A ceiling fan of 1200 mm sweep has three blades, 300,000 a year, which together put about 26 W into the air at 360 rpm. Each hangs under a steel arm that sets its pitch and holds it with three 6 mm rivets, at 128 mm from the fan's axis on the blade's centre line and at 178 mm, 35 mm to either side; the arm ends at 190 mm and has an open notch 34 mm wide from 156 mm outward. The blade must not sag by more than 5 mm under its own weight, and people see it from below in dry rooms.

Low mass and a clean face at this volume point to stamped sheet: aluminium 5052-H32, 1.2 mm thick, powder coated. The blade tapers from about 129 mm wide at the root to 108 mm near the tip, and its gently bowed end reaches 600 mm from the axis.

Left flat, the 410 mm beyond the arm would sag about 11 mm. A rib 348 mm long, 27 mm wide and 2.5 mm high is pressed upward along the middle. It makes the section about nine times as stiff and brings the sag to little more than 1 mm. Its 45° walls and a height of only about two thicknesses keep the sheet from tearing.

The rib starts at 163 mm, inside the arm's notch, so the sheet lies flat against the arm at all three 6.2 mm rivet holes. The corners are rounded, with 18 mm radii at the root and 9 mm at the tip.

CAD program (FreeCAD, mm):

```python
"""Blade."""

import math

import FreeCAD as App
import Part
from FreeCAD import Vector

BLADE_T = 1.2
BLADE_OUTLINE = [(118, 0, 120), (99, -65, 18), (597, -54, 9), (602, 0, 400), (597, 54, 9), (99, 65, 18)]  # x, y, corner radius
RIB_X, RIB_L, RIB_W, RIB_H = 337, 348, 27, 2.5
RIVETS = [(128, 0), (178, 35), (178, -35)]
RIVET_HOLE = 6.2


def outline(*corners):
    """Closed outline of straight lines through (x, y, corner radius)."""
    arcs = []
    for i, (x, y, radius) in enumerate(corners):
        corner = Vector(x, y, 0)
        back = (Vector(*corners[i - 1][:2], 0) - corner).normalize()
        ahead = (Vector(*corners[(i + 1) % len(corners)][:2], 0) - corner).normalize()
        half = back.getAngle(ahead) / 2
        setback = radius / math.tan(half)
        start = corner + back * setback
        middle = corner + (back + ahead).normalize() * (radius / math.sin(half) - radius)
        end = corner + ahead * setback
        arcs.append((start, middle, end))
    edges = []
    for i, (start, middle, end) in enumerate(arcs):
        edges.append(Part.Arc(start, middle, end).toShape())
        edges.append(Part.LineSegment(end, arcs[(i + 1) % len(arcs)][0]).toShape())
    return Part.Wire(edges)


# the rib, pressed upward, with 45 degree flanks
rib_r = RIB_W / 2
rib_top_r = rib_r - RIB_H
x1 = RIB_X - RIB_L / 2 + rib_r
x2 = RIB_X + RIB_L / 2 - rib_r
section = Part.makePolygon([
    Vector(x1, -rib_r, 0),
    Vector(x1, rib_r, 0),
    Vector(x1, rib_top_r, RIB_H),
    Vector(x1, -rib_top_r, RIB_H),
    Vector(x1, -rib_r, 0),
])
rib = Part.Face(section).extrude(Vector(x2 - x1, 0, 0))
rib_ends = []
for x, turn in [(x1, 90), (x2, -90)]:
    centre = Vector(x, 0, 0)
    half_cone = Part.makeCone(rib_r, rib_top_r, RIB_H, centre, Vector(0, 0, 1), 180)
    rib_ends.append(half_cone.rotated(centre, Vector(0, 0, 1), turn))
rib = rib.fuse(rib_ends).removeSplitter()

blade = Part.Face(outline(*BLADE_OUTLINE)).extrude(Vector(0, 0, BLADE_T))
blade = blade.fuse(rib.translated(Vector(0, 0, BLADE_T))).cut(rib).removeSplitter()

# the level edges of the rib, inside and out
rib_edges = [
    e for e in blade.Edges
    if abs(e.CenterOfMass.x - RIB_X) < RIB_L / 2 + 1
    and abs(e.CenterOfMass.y) < RIB_W
    and abs(e.Vertexes[0].Z - e.Vertexes[-1].Z) < 0.01
]
blade = blade.makeFillet(BLADE_T, rib_edges)

rivet_holes = [Part.makeCylinder(RIVET_HOLE / 2, BLADE_T, Vector(x, y, 0)) for x, y in RIVETS]

result = blade.cut(rivet_holes)
Part.show(result)
```
